Holding the tail of a 49 mm cartridge, this part is the rear end of a caulking gun's turning cradle. It turns on a 20 mm spigot. In front of its floor a nylon washer, 35 mm across, takes the cradle's pull of up to 2,000 N; behind the floor a 44 mm ring presses on it with 95 N. Two straps 25 mm wide lap over its outside from 4.5 mm ahead of the back face, each fixed at two points. The cradle's front stop lies 226.9 mm ahead of this part's inner floor, and the cartridge is 215.5 mm long, so a cartridge pressed forward must still be held at its tail. Sealant and rain get on it. 100,000 are needed yearly.

A cartridge pressed forward leaves 11.4 mm between its tail and the floor. The wall is 15.2 mm deep inside, so 3.8 mm of the tail stays caught, and a shallow cup is still easy to load. The bore is 51 mm, 2 mm over the cartridge.

This is a plain drawn cup in 1.8 mm S355 strip, with a 2.5 mm inside corner radius. The straps can be spot welded to its outside over 12.5 mm of lap, and powder coats the finished cradle.

The floor carries the load from the washer's edge to the wall, 8 mm further out. Spread evenly, 2,000 N gives 18 N/mm there and about 270 MPa in bending. The straps pull at two sides only, so it will be higher near them, which is to be tested. The 20.5 mm hole is pierced after drawing and leaves 0.5 mm on the spigot for free turning.

The part in CadQuery (millimetres):

```python
"""Rear cup."""

import cadquery as cq

CUP_SHEET = 1.8
CUP_BORE = 51
CUP_DEEP = 17
CUP_CORNER = 2.5  # inside radius, restruck in the second draw
SWIVEL_HOLE = 20.5


def cup_form(sheet, skin, deep):
    """The draw punch of a cup, grown by skin."""
    r = CUP_BORE / 2 + skin
    return (
        cq.Workplane("XY", origin=(0, 0, sheet - skin))
        .circle(r)
        .extrude(deep - (sheet - skin))
        .faces("<Z")
        .edges()
        .fillet(CUP_CORNER + skin)
    )


cup = (
    cup_form(CUP_SHEET, CUP_SHEET, CUP_DEEP)
    .cut(cup_form(CUP_SHEET, 0, CUP_DEEP))
    .faces(">Z")
    .workplane(origin=(0, 0, 0))
    .hole(SWIVEL_HOLE)
)

result = cup
```
